Design one edge strip for the straights of a modular-belt conveyor, to fit left and right, before and after its curve. Lengths count from the end of the curve's belt guide, heights from the top of the frame's flange, widths inward from the frame's outer face.
- Flange: aluminium, 16 mm wide, 4 thick, ending at 420. 6 mm is free under its inner 4 mm. It has M4 threads at 90 and 330, 10.5 in.
- After the curve, the guide grows up to 7 mm toward the strip when warm.
- A frame plate stands 20 in, up to height 2.
- Belt: edge 7.5 in, underside at height 4, up to 25 m/min. All strips together carry 430 N/m.
- Fitters push the belt's 4.5 mm hinge rods out sideways here. Their axis is at height 10.
- No oil; dusty air, 5 to 35 °C.
- Must be changeable with the frame assembled.
- 800 a year.

Four places call for the same dry running edge, 800 times a year. That suits an extruded section in UHMW polyethylene, sawn to length and countersunk.

The belt runs on a bed 4 mm above the flange and overlaps it by 12 mm. If one strip carried the whole 430 N/m, the pressure would be 0.43/12 = 0.04 MPa. A 5 mm wide rim outside the belt stands only 2 mm above the bed. The hinge rods start 3.75 mm above it, so they slide out over the rim.

A hook reaches 3.5 mm under the flange, and the frame plate keeps it there. A worn strip draws out lengthwise.

The 408 mm length leaves 12 mm of the 420. After the curve, 10 mm of that faces the growing guide; before it, 2 mm is enough. M4 holes 80 mm from both ends let the strip fit either side. Only the one where the belt arrives is used, and the other 328 mm grows 0.328 × 0.2 × 15 = 1 mm away from it. Its countersunk screw, M4 x 8, must be nylon: the head lies under the belt, only 0.2 mm below the bed, and has to wear down with the strip.

The part in OpenSCAD (millimetres):

```openscad
// Wear strip. x = 0 is the middle of its length, y runs inward from the frame's outer face,
// and z = 0 is the middle of the frame profile's height: the flange's top is at z = 40.
// Places along the frame (..._AT) count from the end of the curve's arc, 200 before the end of its guide.

$fn = 96;

JOINT_AT = 100;
CLEAR = 4.5;  // M4
PROFILE_H = 80;
PROFILE_W = 20;
STRAIGHT_L = 520;
FLANGE_W = 16;
FLANGE_T = 4;
KEEPER_IN = 10.5;  // tapped M4 holes in both flanges, from the outer face
STRIP_KEEPER_AT = 290;
BED_Z = 44;
RIM_Z = 46;
GUIDE_WALL = 5;
GUIDE_W = PROFILE_W - 0.5;  // the frame plate keeps it on its flange, along which a worn one is drawn out
HOOK_TIP = 12.5;
HOOK_Z = 32;
HOOK_PLAY = 0.3;
GUIDE_LEG = 200;
// room to grow up to 40 C, at the free end of a strip and of a curve guide
STRIP_GAP = 2;
GUIDE_GAP = 10;
STRIP_L = JOINT_AT + STRAIGHT_L - GUIDE_LEG - STRIP_GAP - GUIDE_GAP;
KEEPER_SUNK = 0.2;
SINK = 2.24 * 4 + 2 * KEEPER_SUNK;  // countersink for ISO 10642, M4

length = STRIP_L;
middle = GUIDE_LEG + GUIDE_GAP + STRIP_L / 2;
eps = 0.01;

// A strip on the upper flange.
module guide_section() {
    seat = PROFILE_H / 2;
    groove = PROFILE_H / 2 - FLANGE_T - HOOK_PLAY;
    foot = FLANGE_W + HOOK_PLAY;
    polygon([
        [0, seat], [foot, seat], [foot, groove], [HOOK_TIP, groove],
        [HOOK_TIP, HOOK_Z], [GUIDE_W, HOOK_Z], [GUIDE_W, BED_Z], [GUIDE_WALL, BED_Z],
        [GUIDE_WALL, RIM_Z], [0, RIM_Z]
    ]);
}

// Room for the sunk M4 screw that keeps a strip from creeping, about z.
module keeper_hole() {
    head = SINK / 2;
    under = PROFILE_H / 2 - eps;
    rotate_extrude()
        polygon([
            [0, under], [CLEAR / 2, under], [CLEAR / 2, BED_Z - head + CLEAR / 2],
            [head, BED_Z], [head, BED_Z + 1], [0, BED_Z + 1]
        ]);
}

difference() {
    rotate([90, 0, 90])
        linear_extrude(length, center = true)
            guide_section();
    for (end = [1, -1])
        translate([end * (middle - STRIP_KEEPER_AT), KEEPER_IN, 0])
            keeper_hole();
}
```
